Job: spread the load of one conveyor leg on a concrete floor and hold it down. Quantity: 480 a year, four per conveyor.

The leg is a steel channel, 76.2 mm along the bed and 36 mm across it, with its web on the outside. Take the outer face of that web as datum, at the middle of the leg. Two 3/8 in floor anchors stand 27.5 mm outside the datum, 57.15 mm to each side of the middle. A socket must reach their nuts past the leg. The plate may reach 45 mm outside the datum, because people walk there.

The leg brings down 7 kN. It can also push 900 N along the bed and tip the piece that way with 250 N m, while at least 3 kN presses down. The floor is oily, and thin shims go under the piece.

The anchors lie outside the leg, so the plate starts flush with the leg's inner edge and runs outward past them: 76.2 mm across the bed, of which 40.2 mm is outside the leg. Along the bed it is 152.4 mm, which leaves 19 mm from each anchor to the edge.

On that area 7 kN presses at 0.6 MPa on average, gentle for concrete. In a tip about the leg's edge, 3 kN x 38 mm holds 114 of the 250 N m; one anchor holds the rest with 136 / 0.095 = 1.4 kN.

I use 5 mm mild steel, which welds well to the leg. It is thin enough not to be much of a step for a boot.

Laser cutting gives outline and holes together. The holes are 11.1 mm, so an anchor drilled a little off still fits. Corners have a 1 mm radius. The plate is symmetrical about the leg's middle, so one part serves all four corners.

The part in FreeCAD (millimetres):

```python
"""Foot. x = 0 is the leg's inner edge and +x points outward; the datum, the outer face of the leg's web, lies at x = 36."""

import FreeCAD as App
import Part
from FreeCAD import Vector

INCH = 25.4
BOLT_HOLE = 11.1
PLATE, CORNER_R = 5, 1
FOOT_L, FOOT_W, FOOT_HOLE_X = 6 * INCH, 3 * INCH, 2.5 * INCH
SUPPORT_HOLES = 4.5 * INCH

foot = Part.makeBox(FOOT_W, FOOT_L, PLATE, Vector(0, -FOOT_L / 2, 0))
corners = [e for e in foot.Edges if e.BoundBox.ZLength > PLATE / 2]
foot = foot.makeFillet(CORNER_R, corners)

for y in (-SUPPORT_HOLES / 2, SUPPORT_HOLES / 2):
    # for 3/8 in floor anchors
    foot = foot.cut(Part.makeCylinder(BOLT_HOLE / 2, PLATE + 2, Vector(FOOT_HOLE_X, y, -1)))

result = foot
Part.show(result)
```
